A crossbar ties the drone's two front legs together so that they don't splay on landing. I need the joint between leg and bar, or rather one half of it. The other half is its mirror image, and you can shape both.

Leg and bar are both 25 mm tube with 1.5 mm walls. Take the point where their axes meet as origin. The leg runs through; going up, it leans 7.9° from square toward the bar's side. The bar ends 15 mm short of the leg's axis. You may put one cross hole of up to 5 mm in each tube.

A hard landing pulls the bar with about 200 N, and the joint mustn't slip or turn. It has to come off while the leg stays in the aircraft. Mud, fertiliser and sun are normal. The tubes are painted, so their diameter varies a little. 40,000 of this half a year.

Taking it off with the leg in place means that it can't be a closed sleeve, so the joint is two shells that close round both tubes.

Each shell stops 0.3 mm short of the joint plane. The 0.6 mm between them lets two M4 screws clamp the tubes even when the paint is thin. Clamping alone could creep loose, so an M4 bolt also goes through each tube: one where the axes meet, one 44 mm out along the bar. At 200 N they are hardly loaded, and they stop the tubes from turning.

The shell is moulded in PA6-GF30. Its wall is 3.5 mm round the leg and 3.1 mm round the bar. It grips about 84 mm of leg and reaches 58 mm along the bar. A web, 4.2 mm thick, fills the corners and carries the clamping screws. Bosses, 8.8 mm wide at the top, rise to 16.5 mm, just above the round back, and give the bolt heads a flat seat. The half-round troughs draw straight out of the mould.

The part in build123d (millimetres):

```python
"""Tee shell A."""

from functools import cache
from math import atan2, cos, degrees, hypot, radians, sin
from build123d import *

FRONT_ROTOR = (946, -804)
FRONT_LEVEL = 568
FRONT_SWEEP = -28
FRONT_ARM = 772
FRONT_FOLD = 115
DRAFT = 1
CLEAR = {3: 3.4, 4: 4.5, 5: 5.5, 6: 6.6, 8: 9, 10: 11}
UP = (0, 0, 1)
SIDE = Plane.YZ                             # sketch in y, z; depth along x


def polar(r, angle, x=0, y=0):
    return x + r * cos(radians(angle)), y + r * sin(radians(angle))


def spot(place, *point):
    """Where a point of a placed frame lies."""
    return tuple((place * Pos(*point)).position)


def way(place, direction):
    return tuple(round(v, 6) for v in Vector(spot(place, *direction)) - place.position)


def disc(d, x=0, y=0):
    return Face(Wire.make_circle(d / 2, Plane((x, y, 0))))


def discs(d, points):
    return [disc(d, *p) for p in points]


def poly(points, r=0):
    face = Face(Wire.make_polygon([Vector(*p) for p in points]))
    return face.fillet_2d(r, face.vertices()) if r else face


def prism(face, z0, z1, draft=DRAFT, on=Plane.XY):
    """The sketch from z0 to z1, narrowing toward z1."""
    run = on.z_dir * (z1 - z0)
    solid = Solid.extrude(on * face.moved(Pos(0, 0, z0)), run)
    walls = [f for f in solid.faces() if abs(f.normal_at().dot(on.z_dir)) < 0.5]
    return solid.draft(walls, Plane(on.origin + on.z_dir * z0, z_dir=run), draft) if draft else solid


def pad(faces, z0, z1, draft=DRAFT, on=Plane.XY, mode=Mode.ADD):
    add([prism(f, z0, z1, draft, on) for f in (faces if isinstance(faces, list) else [faces])], mode=mode)


def pocket(faces, z0, z1, draft=DRAFT, on=Plane.XY):
    pad(faces, z0, z1, draft, on, Mode.SUBTRACT)


DECK_Z = 34


class End:
    """The front or the rear of the frame. way: +1 where the middle of the aircraft lies toward +y."""

    def __init__(self, name, rotor, level, sweep, arm, fold, way, outer, inner, beam, bolts, pins, tongue, leg, leg_bolts):
        self.name, self.rotor, self.level, self.sweep, self.arm, self.fold, self.way = name, rotor, level, sweep, arm, fold, way
        self.outer, self.inner, self.beam, self.bolts, self.leg, self.leg_bolts = outer, inner, beam, bolts, leg, leg_bolts
        self.pins, self.tongue, self.dowel = pins, tongue, (181, outer + way * 6.5)
        self.middle = (outer + inner) / 2
        self.root = polar(-arm, sweep, *rotor)
        self.screws = [(146, outer + way * 10), (196, outer + way * 10), (214, beam - way * 9)]

    def at(self, along, across):
        """From the left arm's own sizes to the plan."""
        return polar(across * self.way, self.sweep + 90, *polar(along, self.sweep, *self.root))


FRONT = End("Front", FRONT_ROTOR, FRONT_LEVEL, FRONT_SWEEP, FRONT_ARM, FRONT_FOLD, 1, -463, -412, -386,
            [(-375, 576), (-372, 532), (-345, 555), (-318, 545), (-312, 512)], [(-343, 522), (-366, 556)], 54, (208, -410), [(182, -398), (186, -432), (234, -401)])
LEG_D = 25
LEG_FLOOR = 17
LEG_CORNERS = [(281, -511, LEG_FLOOR), (281, -386, LEG_FLOOR), (272, -286, 100), (272, 172, 96), (279, 262, LEG_FLOOR), (279, 372, LEG_FLOOR), (262, 382, 150)]


def leg_frame(end, k=1):
    """Origin where the leg's axis meets the cross member, z up the leg, x level."""
    top, low = Vector(k * end.leg[0], end.leg[1], end.level - DECK_Z), Vector(LEG_CORNERS[0 if end is FRONT else -1])
    axis = (top - Vector(k * low.X, low.Y, low.Z)).normalized()
    return Plane(top, x_dir=Vector(UP).cross(axis).normalized() * k, z_dir=axis)


TEE_LEAN = degrees(atan2(leg_frame(FRONT).z_dir.X, hypot(leg_frame(FRONT).z_dir.Y, leg_frame(FRONT).z_dir.Z)))
TEE_PINS = [(0, 0), (44, 0)]                            # bolts through the leg and through the crossbar
TEE_SCREWS, TEE_BRANCH, TEE_RUN, TEE_GAP, TEE_EAR = [(31, 20.5), (27, -20.5)], 58, 42, 0.3, 4.5


@cache
def make_tee_half(s):
    """One shell of a tee; s says on which side of the joint it lies."""
    up = polar(1, 90 + TEE_LEAN)
    run, branch, along = Plane((0, 0, 0), z_dir=(*up, 0)), SIDE, lambda x, y: polar(x, TEE_LEAN, *polar(y, 90 + TEE_LEAN))
    with BuildPart() as tee:
        pad(disc(LEG_D + 7), -50, 50, 0, run)
        pad(disc(LEG_D + 6.2), 0, 70, 0, branch)
        pad(poly([along(8, 38), along(22, 38), (54, 12), (54, -12), along(22, -38), along(8, -38)]), 0, s * TEE_EAR, 2)
        pad(discs(10, TEE_PINS), 0, s * 16.5, 2)
        pad(poly([along(-30, -TEE_RUN), along(26, -TEE_RUN), (TEE_BRANCH, -20), (TEE_BRANCH, 20), along(26, TEE_RUN), along(-30, TEE_RUN)]), s * TEE_GAP, s * 20, mode=Mode.INTERSECT)
        pocket(disc(LEG_D), -60, 60, 0, run)
        pocket(disc(LEG_D), 0, 70, 0, branch)
        pocket(discs(CLEAR[4], TEE_SCREWS + TEE_PINS), 0, s * 20, 0)
    return tee.part


def level(a, b):
    """A facet that runs straight across, through two points."""
    return a, (a[0] - 10, *a[1:]), b


result = make_tee_half(1)
```
